A rover's wheel drive needs a base that holds a gearmotor exactly 70 mm above the axle and closes the back of the gear case. All positions are from the axle's line. A bearing support centres the base by a 35.96 mm spigot, 4.5 mm long, and its four M4 screws arrive from behind on a 52 mm circle. The gearmotor has a 22 mm pilot and four M3 threads on 28 mm. The case's cover has a rim 3 mm wide, with outer radii of 59.5 mm about the axle and 23.5 mm about the motor. Its M4 screws come at (±51, −36) and (±22, 84), and 3 mm locating pins at (0, −62) and (0, 96). The tooth force reaches 294 N. The case holds grease and keeps out grit. Production is 18 a year.

Gear mesh depends on the 70 mm between two bores, so both are cut in one set-up, together with the pin holes and the outline. That calls for milling, from 6061 plate.

The bores are 36 mm for the spigot and 22.04 mm for the motor's pilot, each with a small lead-in. The plate is 5 mm thick. The spigot stops 0.5 mm short of its far face, and eight M4 threads get 5 mm of engagement, more than their diameter. No nuts are then needed inside the greased case.

The outline follows the cover's rim, with ears of 5.5 mm radius round the outlying screws and pins, so the joint has a full face for sealant.

The pin holes are 2.98 mm, tight, so the pins stay here when the cover comes off. They are 158 mm apart, which holds the cover's angle well. The plate is anodised black.

The model, in CadQuery:

```python
"""Motor plate."""

import math
import cadquery as cq

CLEAR = {3: 3.4, 4: 4.5, 5: 5.5, 6: 6.6}
LEAD_IN = 0.4
MODULE = 2
GEAR_TEETH = 53
PINION_TEETH = 17
MOTOR_UP = MODULE * (GEAR_TEETH + PINION_TEETH) / 2
MOTOR_BOSS = 22
MOTOR_PCD = 28
FLANGE_PCD = 52
SPIGOT_D = 36
MOTOR_PLATE_T, MOTOR_BOSS_PLAY = 5, 0.04
COVER_WALL = 3
GEAR_ROOM = 56.5
PINION_ROOM = 20.5
EAR_R = 5.5
COVER_SCREWS = [(x * side, y) for x, y in ((51, -36), (22, MOTOR_UP + 14)) for side in (-1, 1)]
COVER_DOWELS = [(0, -62), (0, MOTOR_UP + 26)]
DOWEL_D = 3
DOWEL_TIGHT = DOWEL_D - 0.02


def circle_of(diameter, count, start=0, at=(0, 0)):
    return [(at[0] + diameter / 2 * math.cos(a), at[1] + diameter / 2 * math.sin(a)) for a in (math.radians(start + 360 * k / count) for k in range(count))]


def pear(grow):
    """The room round gear and pinion, or with grow the wall about it."""
    big, small = GEAR_ROOM + grow, PINION_ROOM + grow
    slope = math.asin((big - small) / MOTOR_UP)
    low, high = (big * math.cos(slope), big * math.sin(slope)), (small * math.cos(slope), MOTOR_UP + small * math.sin(slope))
    return (
        cq.Workplane("XY")
        .moveTo(*low)
        .lineTo(*high)
        .threePointArc((0, MOTOR_UP + small), (-high[0], high[1]))
        .lineTo(-low[0], low[1])
        .threePointArc((0, -big), low)
        .close()
    )


def case_outline(thickness):
    ears = COVER_SCREWS + COVER_DOWELS
    wall = pear(COVER_WALL).extrude(thickness)

    def in_corner(edge):
        c = edge.Center()
        return any(abs(math.dist((c.x, c.y), e) - EAR_R) < 0.01 for e in ears) and wall.val().distance(edge) < 0.01

    return (
        wall.union(cq.Workplane("XY").pushPoints(ears).circle(EAR_R).extrude(thickness))
        .edges("|Z")
        .filter(in_corner)
        .fillet(6)
    )


def lead_in(x, y, z, d):
    """The chamfer at the mouth of a seat that is entered along +z."""
    return cq.Solid.makeCone(d / 2 + LEAD_IN, d / 2, LEAD_IN, cq.Vector(x, y, z), cq.Vector(0, 0, 1))


plate = (
    case_outline(MOTOR_PLATE_T)
    .faces(">Z")
    .workplane(origin=(0, 0, MOTOR_PLATE_T))
    .pushPoints([(0, 0)])
    .hole(SPIGOT_D)
    .pushPoints([(0, MOTOR_UP)])
    .hole(MOTOR_BOSS + MOTOR_BOSS_PLAY)
    .pushPoints(circle_of(MOTOR_PCD, 4, 45, (0, MOTOR_UP)))
    .hole(CLEAR[3])
    .pushPoints(circle_of(FLANGE_PCD, 4, 45) + COVER_SCREWS)
    .hole(4)  # tapped M4
    .pushPoints(COVER_DOWELS)
    .hole(DOWEL_TIGHT)
    .cut(cq.Workplane(obj=lead_in(0, 0, 0, SPIGOT_D)))
    .cut(cq.Workplane(obj=lead_in(0, MOTOR_UP, 0, MOTOR_BOSS + MOTOR_BOSS_PLAY)))
)

result = plate
```
